- 6,000 a year, for the rear end of a servo motor at about 100 °C. It holds the rear bearing and carries the encoder and its cover.
- Datum: the frame's rear face, positive rearward.
- Frame: bore 89, sealed; M4 threads at (44.5, 28) and quarter turns.
- Bearing: 20 x 47 x 14, from -11 to 3. Its outer ring must slide 0.13 mm. A wave washer behind it, 2.2 high, pushes with 90 N. Radial load 324 N.
- Shaft: 19 across where it passes through.
- Live ring board ahead: bore 58, rear face at -10.8, pins to -9.7.
- Cover: joint face at 9, on a gasket squeezed to 0.8; bore 80; its pedestal, open in front, is 40 wide and reaches 64.7 above the axis. M4 screws at (44.5, -28) and quarter turns.
- Encoder: two M3 screws, 33 above and below the axis, on a plane at 11.5.

One A380 die casting does all these jobs, with its seats turned afterwards. The bearing seat is 47.02 mm, so the outer ring can slide as the frame grows. The seat is deep enough for the washer, which rests on a 3.5 mm wall round a 24 mm hole.

The hub reaches forward to -11. At 54 outside it has 3.5 mm of wall and still clears the board's bore by 2. Six ribs tie it to the frame's spigot, which is 5 long with an O-ring groove.

At the rear a 79.94 mm spigot centres the cover, and two pads inside it bring the M3 threads up to 11.5. A tab reaches 64.7 above the axis to close the cover's open front; it is cored out to a 3.5 mm wall. The ears under the frame screws are 6 thick, and the cover's threads use the full 8.2.

CAD program (FreeCAD, mm):

```python
"""Rear bracket."""

import math
import FreeCAD as App
import Part
from FreeCAD import Vector

STOCK = 0.5  # on cast faces that are machined
DRAFT, CORE_DRAFT, SHALLOW_DRAFT = 1.5, 3, 5  # die castings: outside, on cores, in shallow pockets
LEAD = 0.5  # lead-in chamfers
SLIP = 0.03  # a spigot under its bore
CLEARANCE = {2.5: 2.9, 3: 3.4, 4: 4.5}
FLANGE_W = 100
FLANGE_T = 10
HOUSING_SCREW = (44.5, 28)  # one a side, as a pinwheel
EAR_REACH, EAR_SHORT, EAR_R = 33.5, 21, 3  # the pads on each side of flange, bracket and cover
CAST_RIB = 3
SPIGOT_L = 5
GLAND_DEPTH = 1.15
GLAND_W = 2
GLAND_FROM = 1.5
REAR_BEARING, REAR_BEARING_AT = (20, 47, 14), 138  # 6204
WAVE = dict(outside=46.6, bore=39.2, thick=0.6, high=2.2)  # as fitted; free it is 3.9 high
FRAME_L, FRAME_D = 139, 97
FRAME_REAR_BORE = 89
BRACKET_AT = FLANGE_T + FRAME_L
GASKET_GAP = 0.8
COVER_AT = 158
BRACKET_T, BRACKET_EAR_T = COVER_AT - GASKET_GAP - BRACKET_AT, 6
BRACKET_HUB_D, BRACKET_RIM_R, BRACKET_WEB, BRACKET_HOLE = 54, 40.5, 4.8, 24
COVER_SPIGOT_D, COVER_SPIGOT_ID, FLEXURE_AT = 80, 73, 160.5
TAB_POCKET, TAB_POCKET_Y = (30, 15), 51.5
PEDESTAL_W = 40
SIGNAL = dict(at=177, top=87, base=38, holes=29.36, thread=31.75, bore=27.2, rear=28.6, pin=1.6, cup=2.4)
SHELL_H = 19
SHELL_BASE_T = 2.5
PEDESTAL_TOP = SIGNAL["top"] - SHELL_H - SHELL_BASE_T - GASKET_GAP
FLEXURE_EAR_R = 33

ORIGIN, X_AXIS, Z_AXIS = Vector(0, 0, 0), Vector(1, 0, 0), Vector(0, 0, 1)


def tan(degrees):
    return math.tan(math.radians(degrees))


def pinwheel(x, y):
    return [(x, y), (-y, x), (-x, -y), (y, -x)]


HOUSING_HOLES = pinwheel(*HOUSING_SCREW)
COVER_HOLES = pinwheel(HOUSING_SCREW[0], -HOUSING_SCREW[1])
EAR_HOLES = [(0, FLEXURE_EAR_R), (0, -FLEXURE_EAR_R)]


def outline(points):
    """A wire through points (x, y), or (x, y, radius) where the corner is rounded."""
    places = [Vector(p[0], p[1], 0) for p in points]
    ends, arcs = [], []
    for i, p in enumerate(points):
        place = places[i]
        if len(p) == 2:
            ends.append((place, place))
            arcs.append(None)
            continue
        radius = p[2]
        u = (places[i - 1] - place).normalize()
        v = (places[(i + 1) % len(places)] - place).normalize()
        half = u.getAngle(v) / 2
        a = place + u * (radius / math.tan(half))
        b = place + v * (radius / math.tan(half))
        middle = place + (u + v).normalize() * (radius / math.sin(half) - radius)
        ends.append((a, b))
        arcs.append(Part.Arc(a, middle, b).toShape())
    edges = []
    for i, arc in enumerate(arcs):
        if arc:
            edges.append(arc)
        edges.append(Part.LineSegment(ends[i][1], ends[(i + 1) % len(ends)][0]).toShape())
    return Part.Wire(edges)


def turned(points):
    """A round piece, from its half section through points (radius, z)."""
    face = Part.Face(outline(points).rotated(ORIGIN, X_AXIS, 90))
    return face.revolve(ORIGIN, Z_AXIS, 360)


def tapered_block(length, width, depth, draft, radius=0):
    """A block from z = 0 down, narrower toward its bottom."""
    wires = []
    for z in (0, depth):
        inset = z * tan(draft)
        corner = (radius - inset,) if radius else ()
        x, y = length / 2 - inset, width / 2 - inset
        wire = outline([(-x, -y, *corner), (x, -y, *corner), (x, y, *corner), (-x, y, *corner)])
        wires.append(wire.translated(Vector(0, 0, -z)))
    return Part.makeLoft(wires, True, True)


def spigot(d, face, way):
    """The turned line from a joint face out along its spigot; way is 1 toward the rear."""
    r = (d - SLIP) / 2
    return [(r, face), (r, face + way * (SPIGOT_L - LEAD)), (r - LEAD, face + way * SPIGOT_L)]


def gland(d, face, way):
    """The O-ring groove in a spigot."""
    a, b = face + way * GLAND_FROM, face + way * (GLAND_FROM + GLAND_W)
    return [(d / 2 - GLAND_DEPTH, a), (d / 2 + 1, a), (d / 2 + 1, b), (d / 2 - GLAND_DEPTH, b)]


def eared_outline(short, tab, z):
    """The frame's circle with a pad on each side, from -EAR_REACH to short, and a tab up to the pedestal's top.

    The wire lies at height z, drawn in by the draft from -STOCK up.
    """
    inset = (z + STOCK) * tan(DRAFT)
    r, pad, half = FRAME_D / 2, FLANGE_W / 2 - EAR_R, PEDESTAL_W / 2
    first = math.asin((short + 1) / (r + 1))
    last = math.acos((EAR_REACH + 1) / (r + 1))
    a, b = math.degrees(first), math.degrees(last)

    # arcs as centre, radius, start and end angle; clockwise ones are inside corners
    arcs = []
    for k in range(4):
        turn = 90 * k
        start = turn
        arcs.append((pinwheel(pad, EAR_R - EAR_REACH)[k], EAR_R, turn - 90, turn))
        if k == 1:
            # the tab may come down on the rounded corner of the pad
            foot = math.acos(min(0, short - EAR_R - half) / EAR_R)
            start = math.degrees(foot)
            arcs += [
                ((half, FLANGE_W / 2), 0, 270, 180),
                ((half - 1.2, tab - 1.2), 1.2, 0, 90),
                ((1.2 - half, tab - 1.2), 1.2, 90, 180),
                ((-half, pad + EAR_R * math.sin(foot)), 0, 0, start - 180)]
        arcs += [
            (pinwheel(pad, short - EAR_R)[k], EAR_R, start, turn + 90),
            (pinwheel((r + 1) * math.cos(first), short + 1)[k], 1, turn + 270, turn + a + 180),
            ((0, 0), r, turn + a, turn + b),
            (pinwheel(EAR_REACH + 1, (r + 1) * math.sin(last))[k], 1, turn + b + 180, turn + 180)]

    curves = []
    for (x, y), radius, start, end in arcs:
        radius += -inset if end > start else inset
        curves.append([
            Vector(x + radius * math.cos(math.radians(t)), y + radius * math.sin(math.radians(t)), z)
            for t in (start, (start + end) / 2, end)])
    edges = []
    for i, points in enumerate(curves):
        edges.append(Part.Arc(*points).toShape())
        following = curves[(i + 1) % len(curves)][0]
        if (following - points[2]).Length > 1e-5:
            edges.append(Part.LineSegment(points[2], following).toShape())
    return Part.Wire(edges)


REAR_SEAT_R = REAR_BEARING[1] / 2 + 0.01  # the outer ring floats
HUB_FRONT = REAR_BEARING_AT - BRACKET_AT
WAVE_SEAT = HUB_FRONT + REAR_BEARING[2] + WAVE["high"]
FLEXURE_SEAT = FLEXURE_AT - BRACKET_AT
BRACKET_SWING = PEDESTAL_TOP + 4
BRACKET_FRONT_LINE = [(BRACKET_SWING, 0), *spigot(FRAME_REAR_BORE, 0, -1)]
BRACKET_BORE_LINE = [(REAR_SEAT_R + LEAD, HUB_FRONT), (REAR_SEAT_R, HUB_FRONT + LEAD), (REAR_SEAT_R, WAVE_SEAT), (BRACKET_HOLE / 2 - 1, WAVE_SEAT)]
BRACKET_REAR_LINE = [
    (BRACKET_SWING, BRACKET_T), (COVER_SPIGOT_D / 2 - SLIP, BRACKET_T), (COVER_SPIGOT_D / 2 - SLIP, FLEXURE_SEAT - LEAD),
    (COVER_SPIGOT_D / 2 - SLIP - LEAD, FLEXURE_SEAT), (FLEXURE_EAR_R - 6, FLEXURE_SEAT)]


def rear_bracket_casting():
    core, back, top = tan(CORE_DRAFT), BRACKET_T + STOCK, FLEXURE_SEAT + STOCK
    # the front starts within the stock, where the inside corners already have a radius
    casting = Part.makeLoft([eared_outline(EAR_REACH, PEDESTAL_TOP, z) for z in (-STOCK / 2, BRACKET_EAR_T)], True, True)
    casting = casting.fuse(Part.makeLoft([eared_outline(EAR_SHORT, PEDESTAL_TOP, z) for z in (BRACKET_EAR_T, back)], True, True))
    casting = casting.removeSplitter()
    # spigots for frame and cover
    casting = casting.fuse(turned([
        (0, -SPIGOT_L), (FRAME_REAR_BORE / 2 + STOCK, -SPIGOT_L), (FRAME_REAR_BORE / 2 + STOCK + 0.2, -STOCK), (COVER_SPIGOT_D / 2 + STOCK + 0.2, back),
        (COVER_SPIGOT_D / 2 + STOCK, top), (COVER_SPIGOT_ID / 2 + 0.3, top), (COVER_SPIGOT_ID / 2, back, 1), (0, back)])).removeSplitter()
    # room between hub and spigot
    casting = casting.cut(turned([
        (BRACKET_HUB_D / 2, -SPIGOT_L), (BRACKET_RIM_R + (BRACKET_WEB + SPIGOT_L) * core, -SPIGOT_L), (BRACKET_RIM_R, BRACKET_WEB, 1.5), (BRACKET_HUB_D / 2, BRACKET_WEB)]))
    # bearing hub
    foot = BRACKET_HUB_D / 2 + (BRACKET_WEB - HUB_FRONT) * core
    casting = casting.fuse(turned([
        (0, HUB_FRONT), (BRACKET_HUB_D / 2, HUB_FRONT, 0.8), (foot, BRACKET_WEB, 1.5), (foot + 2, BRACKET_WEB), (foot + 2, BRACKET_WEB + 1), (0, BRACKET_WEB + 1)])).removeSplitter()
    rib = tapered_block(BRACKET_RIM_R - BRACKET_HUB_D / 2 + 4, CAST_RIB + 0.5, BRACKET_WEB + SPIGOT_L, CORE_DRAFT)
    rib = rib.translated(Vector((BRACKET_HUB_D / 2 + BRACKET_RIM_R) / 2, 0, BRACKET_WEB + 1))
    casting = casting.fuse([rib.rotated(ORIGIN, Z_AXIS, 60 * k) for k in range(6)]).removeSplitter()
    # seats for the flexure, the spring sheet that holds the encoder
    seat_h = top - back + 1
    casting = casting.fuse([
        Part.makeCone(4.8, 4.8 - seat_h * tan(SHALLOW_DRAFT), seat_h, Vector(x, y, back - 1)) for x, y in EAR_HOLES]).removeSplitter()
    # cored bore, and the tab cored out from behind
    seat = REAR_SEAT_R - STOCK
    casting = casting.cut(turned([
        (0, HUB_FRONT), (seat + 0.25, HUB_FRONT), (seat - 0.45, WAVE_SEAT - STOCK, 1), (BRACKET_HOLE / 2 + 0.4, WAVE_SEAT - STOCK), (BRACKET_HOLE / 2, back), (0, back)]))
    pocket = tapered_block(*TAB_POCKET, back - 3.5, SHALLOW_DRAFT, 3)
    return casting.cut(pocket.translated(Vector(0, TAB_POCKET_Y, back)))


def drill(places, radius):
    return [Part.makeCylinder(radius, 40, Vector(x, y, -20)) for x, y in places]


bracket = rear_bracket_casting()
bracket = bracket.cut(turned([*BRACKET_FRONT_LINE, (BRACKET_SWING, -SPIGOT_L)]))
bracket = bracket.cut(turned(gland(FRAME_REAR_BORE, 0, -1)))
bracket = bracket.cut(turned([*BRACKET_BORE_LINE, (BRACKET_BORE_LINE[-1][0], HUB_FRONT)]))
bracket = bracket.cut(turned([*BRACKET_REAR_LINE, (BRACKET_REAR_LINE[-1][0], FLEXURE_SEAT + 1), (BRACKET_SWING, FLEXURE_SEAT + 1)]))
bracket = bracket.cut(drill(HOUSING_HOLES, CLEARANCE[4] / 2) + drill(COVER_HOLES, 2) + drill(EAR_HOLES, 1.5))

result = bracket.removeSplitter()
Part.show(result)
```
